We want the upper half of a streamlined fairing round a helicopter's landing spring, from the frame to the knee. The spring is aluminium, 19 wide, and takes the whole landing load.

The datum is the centre of the spring at the frame, with distances outward and up. The spring's centreline runs through (0, 0), (151, −32), (161, −36), (168, −43.5) and (209, −104). It is 15 deep at the frame, 11 at the first bend and 9 at the end.

The lower half meets this one along that centreline. It offers two pilot holes for 2.9 × 13 tapping screws, 42 out along the spring and 15 to each side, driven from above. At the end, the next fairing begins as an oval 61 × 17 and runs on straight toward (271, −432); the two meet on the mitre, 11.7° from square.

A hard landing strains the spring's surface by 0.6%, and the fairing must follow. Expect rain, sun and rotor wash. The yearly need is 80, for two legs on each of 40 aircraft.

The fairing carries no landing load, but it must bend with the spring. Lying a little further out, its skin strains by about 0.7%. In PA12 at 1,700 MPa that is 12 MPa, which the nylon bears.

Powder printing suits 80 a year of a bent, hollow shape, and needs no mould. The outside is an oval that tapers from 73 × 18 at the frame to 61 × 17 at the end, where it matches the next fairing. The wall is 1.2 on top and thicker toward the two edges, where the halves meet.

Three cross ribs lie on the spring with 0.12 of play, and locate the shell for bonding. Two are 1.5 thick; the one at the frame closes the end, and is 1.7. At the screws, solid bosses of 9 run down to the joint. Their heads sit in 6.5 recesses, about 2.6 deep, and so out of the airflow. But for the two screws, the skin has no opening. A vent slot of 22 × 2.5 just before the first bend would face up, and the bay under it has no drain, so that nearly 60 ml of rain could stand round the spring. It would also lie across the strained skin: its ends would raise the 12 MPa about sevenfold, to some 80, and the nylon bears about 48. Paint keeps the sun off.

CAD program (CadQuery, mm):

```python
"""Upper half of the front leg's fairing. y runs outward and z up; the brief's datum, the spring's centre at the frame, lies at (0, 29.2, 432)."""

import math
import cadquery as cq

CLEAR = {2: 2.4, 2.5: 2.9, 3: 3.4, 4: 4.5, 5: 5.5, 6: 6.6}
FAIRING_WALL = 1.2
LEG_ROOT_Z = 432
LEG_PATH = [(29.2, LEG_ROOT_Z, 73, 18), (180, 400, 68, 18), (190, 396, 67, 18), (197, 388.5, 66, 18), (238, 328, 61, 17), (300, 0, 61, 17)]
ARCH_WIDTH, ARCH_DEPTHS, ARCH_PLAY, SOLE, RIB = 19, (15, 11, 10.5, 10.5, 9, 5), 0.12, 3, 1.5
LEG_RIBS = [(0, 1), (0, 135), (3, 58)]
LEG_SCREWS, LEG_SCREW_SEAT = [(-15, 42), (15, 42)], 6
X, Y, Z = cq.Vector(1, 0, 0), cq.Vector(0, 1, 0), cq.Vector(0, 0, 1)


def outline(*corners):
    """A closed outline; a third number rounds that corner."""
    points = [c[:2] for c in corners]
    sketch = cq.Sketch().polygon([*points, points[0]])
    for x, y, *radius in corners:
        if radius:
            sketch = sketch.vertices(cq.selectors.NearestToPointSelector((x, y, 0))).fillet(radius[0]).reset()
    return sketch


def both_sides(*half):
    """The corners of an outline that is symmetric about its second axis, from those of one side."""
    return [*half, *[(-c[0], *c[1:]) for c in half[::-1]]]


def across(sketch, reach):
    """An outline in y and z, extruded as far as reach to either side of the leg's middle."""
    return cq.Workplane("YZ", origin=(-reach, 0, 0)).placeSketch(sketch).extrude(2 * reach)


def oval(plane, chord, thick, power=2.6):
    """A streamlined leg section."""
    circle = [(math.cos(t), math.sin(t)) for t in (k * math.pi / 10 for k in range(20))]
    points = [plane.toWorldCoords((chord / 2 * math.copysign(abs(c) ** (2 / power), c), thick / 2 * math.copysign(abs(s) ** (2 / power), s))) for c, s in circle]
    return cq.Wire.assembleEdges([cq.Edge.makeSpline(points, periodic=True, parameters=list(range(21)))])


LEG_SPOTS = [cq.Vector(0, y, z) for y, z, _, _ in LEG_PATH]
LEG_RUNS = [(b - a).normalized() for a, b in zip(LEG_SPOTS, LEG_SPOTS[1:])]
LEG_ROOT = cq.Plane(LEG_SPOTS[0], X, X.cross(LEG_RUNS[0]))
LEG_NORMALS = [Y, *((a + b).normalized() for a, b in zip(LEG_RUNS, LEG_RUNS[1:])), Z * -1]


def leg_section(k, wall=0.0, shift=cq.Vector(0, 0, 0)):
    normal, (chord, thick) = LEG_NORMALS[k], LEG_PATH[k][2:]
    return oval(cq.Plane(LEG_SPOTS[k] + shift, X, normal), chord - 3 * wall, (thick - 2 * wall) / normal.dot(LEG_RUNS[min(k, 4)]))


def arch_outline(play=0.0):
    """Both front legs' spring, from foot to foot."""
    edges = []
    for side in (1, -1):
        spots = [p + X.cross(normal) * (side * (depth / 2 + play) / normal.dot(run)) for p, normal, run, depth in zip(LEG_SPOTS, LEG_NORMALS, [*LEG_RUNS, LEG_RUNS[4]], ARCH_DEPTHS)]
        spots[-1] = spots[-1] - LEG_RUNS[4] * (SOLE / -LEG_RUNS[4].z)
        radii = [() if side > 0 else (40,), *[(15,)] * 4, ()]
        edges.append([(p.y, p.z, *radius) for p, radius in zip(spots, radii)])
    return outline(*both_sides(*edges[0], *edges[1][::-1]))


def fairing(sections, room, ribs, bosses):
    """A thin shell, with ribs across it that lie on the arch."""
    hollow = cq.Workplane(obj=cq.Solid.makeLoft(room, True))
    for run, along in ribs:
        plane = cq.Plane(LEG_SPOTS[run] + LEG_RUNS[run] * along, X, Y if along < RIB else LEG_RUNS[run])
        hollow = hollow.cut(cq.Workplane(plane).box(2 * LEG_PATH[0][2], 30, RIB))
    hollow = hollow.cut(cq.Workplane(LEG_ROOT).workplane(offset=-12).pushPoints(bosses).circle(9 / 2).extrude(24))
    return (
        cq.Workplane(obj=cq.Solid.makeLoft(sections, True))
        .cut(hollow)
        .cut(across(arch_outline(ARCH_PLAY), ARCH_WIDTH / 2 + ARCH_PLAY))
    )


def front_leg_shell(side):
    """The top (1) or the underside (-1) of the fairing from the frame to the knee; they meet along its edges."""
    room = [leg_section(0, FAIRING_WALL, LEG_RUNS[0]), *(leg_section(k, FAIRING_WALL) for k in (1, 2, 3)), leg_section(4, FAIRING_WALL, LEG_RUNS[3] * 0.5)]
    seam = [LEG_SPOTS[0] - LEG_RUNS[0] * 10, *LEG_SPOTS[1:4], LEG_SPOTS[4] + LEG_RUNS[3] * 10]
    beyond = [seam[-1] + X.cross(LEG_RUNS[3]) * (side * 60), *([cq.Vector(0, 240, 470)] if side > 0 else []), seam[0] + Z * (side * 60)]
    half = across(outline(*[(p.y, p.z) for p in (*seam, *beyond)]), LEG_PATH[0][2])
    return fairing([leg_section(k) for k in range(5)], room, LEG_RIBS, LEG_SCREWS).intersect(half)


seats = cq.Workplane(LEG_ROOT).workplane(offset=LEG_SCREW_SEAT).pushPoints(LEG_SCREWS)
leg = (
    front_leg_shell(1)
    .cut(seats.circle(6.5 / 2).extrude(4, combine=False))
    .cut(seats.circle(CLEAR[3] / 2).extrude(-(LEG_SCREW_SEAT + 1), combine=False))
)

result = leg
```
